- Carries a camera yoke from one end, and lets it roll ±18°.
- Datum: the back face of the yoke's bar, z to the rear.
- Bar: a 5 mm centring hole and two M3 screws, 16 mm apart, which reach 4 mm past its face.
- The fixed post's front face is at z = 5 mm, with a 13.5 mm hole.
- Two ball bearings, 8 mm bore and 5 mm wide, at z = 7 to 12 and 29 to 34 mm. The inner ring measures 10.6 mm outside. The shaft slides in from the front.
- Drive lever: 4 mm thick, from z = 46.6 mm, held by an M3 screw and a 9 mm washer. It passes up to 2.2 N m.
- Loose sleeve on the shaft, 8.1 mm bore, at z = 34.1 to 46.6 mm. Between the rear bearing and the lever, it keeps the shaft from sliding out to the front.
- Yoke and camera: 1.2 kg, centred at z = −86 mm, in landings of 4 g.
- Outdoors; 200 a year.

The load hangs far in front, so bending at the first bearing decides. At 4 g it is 47 N × 93 mm = 4.4 N m, which gives 87 MPa in an 8 mm journal. Stainless 303 carries that, turns well and doesn't rust in the bearings.

Flange and shaft are one turned piece, so there is no joint between them to work loose. The flange is 24 mm across and 4 mm thick. That matches the screws' reach and leaves 1 mm to the post. A 5 mm pilot, 2 mm long, centres it in the bar.

Behind it, a 10.5 mm shoulder bears on the inner ring only. The journal is 7.99 mm, so it slides through both bearings by hand.

Two flats, 6 mm apart, drive the lever. The shaft ends 0.2 mm short of the lever's outer face, so the washer clamps the lever and not the shaft.

CAD program (CadQuery, mm):

```python
"""Roll shaft."""

import cadquery as cq

SLIDE = 0.01
SPLINE_TO = 15.4
SPLINE_SOCKET, SPLINE_WEB = 2.8, 1.2  # together, the drive lever's thickness
SOCKET_Z = SPLINE_TO - SPLINE_SOCKET
ROLL_BEARING = (8, 16, 5, 10.6, 10.7)  # 688: bore, outside, width, inner ring's outside, outer ring's inside
ROLL_SHOULDER = 10.5
HANGER_Y = 85
HANGER_DEPTH = 27
HANGER_BACK = HANGER_Y + HANGER_DEPTH
LEVER_T = SPLINE_SOCKET + SPLINE_WEB
LEVER_Y = HANGER_BACK + SOCKET_Z
ROLL_FLATS = 6
BAR_Y = 72
BAR_W = 12
HUB_D = 24
HUB_T = 3
HUB_SCREW_R = 8
PILOT_L = 2


def turned(points):
    """Half a section, as (radius, height), to revolve about Z."""
    return cq.Workplane("XZ").polyline(points).close().revolve(360, (0, 0, 0), (0, 1, 0))


BAR_BACK = BAR_Y + BAR_W / 2
ROLL_PILOT_D = 5


def roll_shaft_section():
    """The outside from the lever's end to the pilot; z counts from the yoke bar's back."""
    journal, seat, end = (ROLL_BEARING[0] - SLIDE) / 2, HANGER_Y - BAR_BACK, LEVER_Y + LEVER_T - 0.2 - BAR_BACK
    pilot = ROLL_PILOT_D / 2 - 0.015
    return [(journal - 0.3, end), (journal, end - 0.3), (journal, seat), (ROLL_SHOULDER / 2, seat), (ROLL_SHOULDER / 2, HUB_T + 1), (HUB_D / 2, HUB_T + 1), (HUB_D / 2, 0),
            (pilot, 0), (pilot, 0.3 - PILOT_L), (pilot - 0.3, -PILOT_L)]


section = roll_shaft_section()
end = section[0][1]
flats = (
    cq.Workplane("XY", origin=(0, 0, LEVER_Y - BAR_BACK))
    .pushPoints([(0, side * (ROLL_FLATS / 2 + 1)) for side in (-1, 1)])
    .rect(10, 2)
    .extrude(10)
)
shaft = (
    turned([(0, end), *section, (0, -PILOT_L)])
    .cut(flats)
    .copyWorkplane(cq.Workplane("XY", origin=(0, 0, end)))
    .pushPoints([(0, 0)])
    .hole(3, 7)
    .pushPoints([(0, 0)])
    .hole(2.5, 9)
    .pushPoints([(-HUB_SCREW_R, 0), (HUB_SCREW_R, 0)])
    .hole(3)
)

result = shaft
```
